- With this grip a gloved hand tightens and opens an arm lock on a field drone, six turns at most.
- It is fixed for good to a stainless stud. Heights are from the face on which the stud's collar bears:
  - collar 10 mm across, up to 2 mm;
  - neck 5.5 mm, from 2 to 6 mm;
  - knurled head 7.5 mm, from 6 to 12 mm.
- The collar carries the clamping force, so the grip passes on only torque: 1 N m.
- It must neither turn on the stud nor pull off it.
- Sun, pesticide mist, mud and rinsing.
- 800 a year.

Moulding the grip straight over the stud fixes it without glue or a screw. I use PA6 with 30% glass. It fills the neck under the head, which stops it pulling off, and the knurl takes the torque: 1 N m at 3.75 mm radius is 267 N over 141 mm², or 1.9 MPa.

Two wings span 36 mm, so gloved fingers need only about 33 N on each side. The wings are up to 4.4 mm thick and run into a round stem, 11 mm across at the collar and 15 at its widest.

Stem and wings are both widest 14 mm up. The mould parts there, and everything tapers away from that line, so it needs no slides. The stem starts on top of the collar, at 2 mm, and leaves the steel face free. Five millimetres of plastic close the top over the head.

CAD program (CadQuery, mm):

```python
"""Lock knob."""

import cadquery as cq

STUD_COLLAR, STUD_NECK, STUD_HEAD = (10, 2), (5.5, 6), (7.5, 12)  # diameter, top. The steel collar bears on the lock's claw, which clamps the arm; the knob only turns the stud
KNOB_STEM = ((0, STUD_COLLAR[1]), (5.5, STUD_COLLAR[1]), (5.7, 5), (7.2, 9), (7.5, 14), (7, 16), (5, 17), (0, 17))
KNOB_WINGS = ((7, 9, 3.4), (12.5, 33, 4.2), (14, 36, 4.4), (16.5, 30, 3.4))  # height, span, thickness


def make_knob_stud():
    """In the knob's coordinates, from the top of the collar: neck and knurled head."""
    collar_top, (neck, neck_top), (head, head_top) = STUD_COLLAR[1], STUD_NECK, STUD_HEAD
    return (
        cq.Workplane("XY", origin=(0, 0, collar_top))
        .circle(neck / 2)
        .extrude(neck_top - collar_top)
        .faces(">Z")
        .workplane()
        .circle(head / 2)
        .extrude(head_top - neck_top)
    )


pocket = True

sections = [
    cq.Workplane("XY", origin=(0, 0, z)).slot2D(span, thickness).val()
    for z, span, thickness in KNOB_WINGS
]
wings = cq.Workplane(obj=cq.Solid.makeLoft(sections, True))
stem = cq.Workplane("XZ").polyline(KNOB_STEM).close().revolve(360, (0, 0, 0), (0, 1, 0))

knob = wings.union(stem)
if pocket:
    knob = knob.cut(make_knob_stud())

result = knob
```
